Base plate of a small solar toy car; everything else mounts on it. 50,000 a year, restyled each season without new tooling.

Datum: top face, centre line, midway between the axles; x aft, y right, mm.

- Four axle brackets stand against the edges at x ±47, y ±30. Each has two slots, 4.42 x 2.6, 5 either side of the axle and flush with the datum face.
- Side walls: tabs 10 x 2.5 at x -26 and 30, y ±21.5.
- Motor can, 24.4 diameter x 12.3, lying across the car: centre x 35.7, y 9.5, 7.9 above the face. The deck sets its position.
- Two motor uprights: tabs 8 (along y) x 2.5 at x 20.9 and 50.4, y 9.5.
- Gear, 29 diameter, hub 4.5 long: centre x 47, y -5, 5 below the face, drifting 0.5 each way.
- Wheels can drift in to y ±32. They are hollow, 30.4 diameter inside and centred on the axles, and the brackets, 2.5 thick, stand partly in the hollow with the deck's tabs.
- A hand on the car can make one bracket push up with 44 N.

Every interface lies in one plane, so the deck is a flat plate of 2.5 mm plywood. Laser cutting lets a restyle go ahead with a new file only.

The can rests on the top edges of a window. At 7.9 mm below its axis the can is 18.6 mm wide. The window is 18.55 mm long, so the can dents its edges slightly. It is 12.5 mm across, with 0.1 mm for glue at each end of the can.

The gear needs an opening too. At the deck's underside it is 28.6 mm long, so a 31 mm slot leaves 1.2 mm at each end. The slot is 7 mm wide, which leaves 0.75 mm beside the hub at full drift.

Slots for walls and uprights are 0.08 mm shorter than their tabs, to grip while the glue sets, and 2.6 mm wide for thick sheet. Eight edge tabs, 4.5 mm long, carry the brackets. The plate is 135 x 60 mm, and its corners are rounded to 8 mm for small hands.

CAD program (CadQuery, mm):

```python
"""Deck. Its underside lies on z = 0, so the datum face is at z = 2.5. Places in height, such as DECK_Z, count from the ground."""

from math import sqrt
import cadquery as cq

PLY, PLY_SCATTER = 2.5, 0.1  # sheets are gauged; one that is further off gets programs for its own thickness
SLOT_W = PLY + PLY_SCATTER  # takes the thickest sheet; glue fills the rest
TIGHT = 0.08  # a slot is this much shorter than its tab, and grips while the glue sets, whatever the sheet
TAB_LEAD = 0.4  # chamfer on the corners of a tab
WHEELBASE = 94
WHEEL_D = 35
AXLE_Z = WHEEL_D / 2
FRONT_X, REAR_X = -WHEELBASE / 2, WHEELBASE / 2
DECK_FRONT, DECK_REAR, DECK_W, DECK_CORNER = -66, 69, 60, 8
DECK_Z = 20  # underside
DECK_TOP = DECK_Z + PLY
GEAR_SLOT_L, GEAR_SLOT_W = 31, 7
BRACKET_TAB, BRACKET_TAB_PITCH = 4.5, 10  # one tab of the deck on each side of the axle
WALL_Y = 21.5
WALL_TAB, WALL_TAB_X = 10, (-26, 30)
MOTOR_D = 24.4
MOTOR_L = 12.3
MODULE = 0.5
PINION_TEETH = 12
PINION_SHIFT = 0.3
GEAR_TEETH = 56
GEAR_Y = -5
CENTRES = MODULE * ((PINION_TEETH + GEAR_TEETH) / 2 + PINION_SHIFT)
MOTOR_Y = 9.5
UPRIGHT_H = 18.7
UPRIGHT_TAB = 8
UPRIGHT_PITCH = 29.5
CAP_WINDOW = 10
CAP_GAP = 0.3  # over the uprights' shoulders, so that the cap is glued hard down on the can; the tabs are longer by as much
CAP_Z = DECK_TOP + UPRIGHT_H + CAP_GAP
MOTOR_ROOM = MOTOR_L + 0.2  # between the windows' ends, with a glue line at each
SEAT_R = MOTOR_D / 2 - TIGHT / 4  # the can dents the windows' edges
MOTOR_Z = CAP_Z - sqrt(SEAT_R**2 - (CAP_WINDOW / 2) ** 2)
MOTOR_X = REAR_X - sqrt(CENTRES**2 - (MOTOR_Z - AXLE_Z) ** 2)
DECK_WINDOW = 2 * sqrt(SEAT_R**2 - (MOTOR_Z - DECK_TOP) ** 2)

# bars across the deck, whose ends are the tabs
tabs = (
    cq.Workplane("XY")
    .pushPoints([(x + side * BRACKET_TAB_PITCH / 2, 0) for x in (FRONT_X, REAR_X) for side in (-1, 1)])
    .rect(BRACKET_TAB, DECK_W + 2 * PLY)
    .extrude(PLY)
    .edges("|Z")
    .chamfer(TAB_LEAD)
)

deck = (
    cq.Workplane("XY")
    .pushPoints([((DECK_FRONT + DECK_REAR) / 2, 0)])
    .rect(DECK_REAR - DECK_FRONT, DECK_W)
    .extrude(PLY)
    .edges("|Z")
    .fillet(DECK_CORNER)
    .union(tabs)
    # slots for the walls
    .pushPoints([(x, y) for x in WALL_TAB_X for y in (-WALL_Y, WALL_Y)])
    .rect(WALL_TAB - TIGHT, SLOT_W)
    .cutBlind(PLY)
    # window for the motor, between the slots for its uprights
    .pushPoints([(MOTOR_X, MOTOR_Y)])
    .rect(DECK_WINDOW, MOTOR_ROOM)
    .cutBlind(PLY)
    .pushPoints([(MOTOR_X + side * UPRIGHT_PITCH / 2, MOTOR_Y) for side in (-1, 1)])
    .rect(SLOT_W, UPRIGHT_TAB - TIGHT)
    .cutBlind(PLY)
    # slot for the gear
    .pushPoints([(REAR_X, GEAR_Y)])
    .rect(GEAR_SLOT_L, GEAR_SLOT_W)
    .cutBlind(PLY)
)

result = deck
```
